The motor of a submersible pump needs a connection box that stays dry at 10 m, IP68. 20 a year. Datum is the centre of a flat pad on the motor, 84 mm wide and 200 high, with M8 threads on 56 x 120 mm. The motor's leads come out of a 30 mm hole 73 mm above centre, and an M8 earth thread in the motor's iron is 72 mm below; the earth core must reach that iron directly. Inside goes a terminal board, 80 x 56 x 20 mm with 12 mm studs, on M4 screws 96 mm apart. A 26 mm mains cable arrives from above through an M40 gland with a 50 mm washer; a thin probe cable comes from below through an M12 one. A flat lid closes the front. Cage legs stand 225 mm to each side and a tie bar's top edge lies 132 mm below centre. It will get knocked.

Knocks and thick threads speak for cast iron, and at this number for sand casting. The box is 250 x 220 x 85 mm, with 12 mm walls, a 16 mm floor and 2 degrees of draft inside and out, so the walls stay even.

Board and studs end 48 mm above the back, which leaves room to bend the cores. The glands sit 50 mm above the back. Drafted walls don't seal a flat washer, so each gland gets a milled spot face, 60 and 22 mm wide. Under the mains gland nearly 10 mm of wall is left for the M40 thread.

The floor has four 9 mm holes for the pad's screws, a 30 mm hole for the leads and a 26 mm window through which the earth core is screwed to the motor's own iron. An M6 thread bonds the box itself.

The opening's 40 mm corner radius leaves solid corners for four M8 lid screws, outside the sealed room. At 10 m, water presses the lid on with about 5 kN.

CAD program (build123d, mm):

```python
"""Terminal box, drawn about the centre of its back: +y runs up the motor, and +z, called UP here, away from it."""

import math
from build123d import *

SIDES = (1, -1)
UP = (0, 0, 1)
DOWN = (0, 0, -1)
RIGHT = (1, 0, 0)
AFT = (0, 1, 0)
ON_TOP = (Align.CENTER, Align.CENTER, Align.MIN)
PITCH = {3: 0.5, 4: 0.7, 5: 0.8, 6: 1, 8: 1.25, 10: 1.5, 12: 1.75, 16: 2, 20: 2.5}
CLEAR = {3: 3.4, 4: 4.5, 5: 5.5, 6: 6.6, 8: 9, 10: 11, 12: 13.5, 16: 17.5, 20: 22}


def tan(degrees):
    return math.tan(math.radians(degrees))


UNIT_SCREWS = 96
TERMINAL, TERMINAL_Z, TERMINAL_WALL, TERMINAL_FLOOR, TERMINAL_DRAFT = (250, 220, 85), 1025, 12, 16, 2
PAD_SCREWS = (56, 120)
LEAD_Z = 1098
LEAD_D = 30
GLAND_X = -45
GLAND_Y = 106.5
GLAND_DEEP = 50
EARTH_AT = (-85, 40)
GLAND_SEATS, FRAME_EARTH, EARTH_WINDOW = ((40, 60), (12, 22)), (0, -72), 26  # thread and spot face; the earth core goes through the box to the motor's own iron


def at(point, way=UP, across=None):
    """The place at a point whose z runs along way, and whose x runs along across."""
    return Plane(point, x_dir=across or (AFT if abs(Vector(way).normalized().X) > 0.999 else Vector(RIGHT) - Vector(way).normalized() * Vector(way).normalized().X), z_dir=way).location


def corners(size):
    return [(sx * size[0] / 2, sy * size[1] / 2) for sx in SIDES for sy in SIDES]


def outline(points, radius=0):
    """A polygon; radius rounds all of its corners, or those that a dict names by their number."""
    with BuildSketch() as shape:
        with BuildLine():
            Polyline(*points, close=True)
        make_face()
        for k, r in (radius if isinstance(radius, dict) else dict.fromkeys(range(len(points)), radius)).items():
            if r:
                fillet(shape.vertices().sort_by_distance((*points[k], 0))[0], r)
    return Sketch([face if face.normal_at().Z > 0 else -face for face in shape.faces()])


def lathe_section(profile):
    """Half a section about z, from (diameter, z) points."""
    return Plane.XZ * outline([(d / 2, z) for d, z in profile])


def tapped_hole(size, depth):
    """A blind thread, down from z = 0, with the core hole that runs on below it."""
    core, end = size - PITCH[size], -depth - 2 * PITCH[size]
    with BuildPart() as cutter:
        revolve(lathe_section([(0, 0), (size, 0), (size, -depth), (core, -depth), (core, end), (0, end - 0.3 * core)]), Axis.Z)
    return cutter.part


def level(builder, z):
    """The edges that lie flat at that height."""
    return builder.edges().filter_by(lambda edge: all(abs(edge.position_at(u).Z - z) < 0.01 for u in (0, 0.4, 1)))


MAINS_GLAND, PROBE_GLAND = (at((GLAND_X * s, s * GLAND_Y, GLAND_DEEP), (0, s, 0)) for s in SIDES)


def terminal_mouth(inset=0):
    """The opening of the terminal box, which leaves a boss in each corner."""
    with BuildSketch() as mouth:
        RectangleRounded(TERMINAL[0] - 2 * TERMINAL_WALL - 2 * inset, TERMINAL[1] - 2 * TERMINAL_WALL - 2 * inset, 40 - inset)
    return mouth.sketch


def terminal_body(stock=0):
    """Open toward +z."""
    lean = tan(TERMINAL_DRAFT)
    with BuildPart() as box:
        with BuildSketch(at((0, 0, TERMINAL[2] + stock), DOWN)):
            RectangleRounded(TERMINAL[0] + 2 * stock * lean, TERMINAL[1] + 2 * stock * lean, 22 + stock * lean)
        extrude(amount=TERMINAL[2] + 2 * stock, taper=TERMINAL_DRAFT)
        extrude(at((0, 0, TERMINAL[2] + stock), DOWN) * terminal_mouth(-stock * lean), TERMINAL[2] + stock - TERMINAL_FLOOR, taper=TERMINAL_DRAFT, mode=Mode.SUBTRACT)
        fillet(level(box, TERMINAL_FLOOR), 5)
    return box.part


LID_HOLES = corners((TERMINAL[0] - 31, TERMINAL[1] - 31))

with BuildPart() as box:
    add(terminal_body())
    with Locations(*corners(PAD_SCREWS)):
        Hole(CLEAR[8] / 2, TERMINAL_FLOOR + 1)
    for diameter, spot in ((LEAD_D, (0, LEAD_Z - TERMINAL_Z)), (EARTH_WINDOW, FRAME_EARTH)):
        with Locations(spot):
            Hole(diameter / 2, TERMINAL_FLOOR + 1)
    with Locations(*[(x, y, TERMINAL[2]) for x, y in LID_HOLES]):
        add(tapped_hole(8, 16), mode=Mode.SUBTRACT)
    with Locations(*[(s * UNIT_SCREWS / 2, 0, TERMINAL_FLOOR) for s in SIDES]):
        add(tapped_hole(4, 7), mode=Mode.SUBTRACT)
    with Locations((*EARTH_AT, TERMINAL_FLOOR)):
        add(tapped_hole(6, 10), mode=Mode.SUBTRACT)
    for place, (thread, seat) in zip((MAINS_GLAND, PROBE_GLAND), GLAND_SEATS):
        with Locations(place):
            Cylinder(seat / 2, 6, align=ON_TOP, mode=Mode.SUBTRACT)
            Hole(thread / 2, TERMINAL_WALL + 3)

result = box.part
```
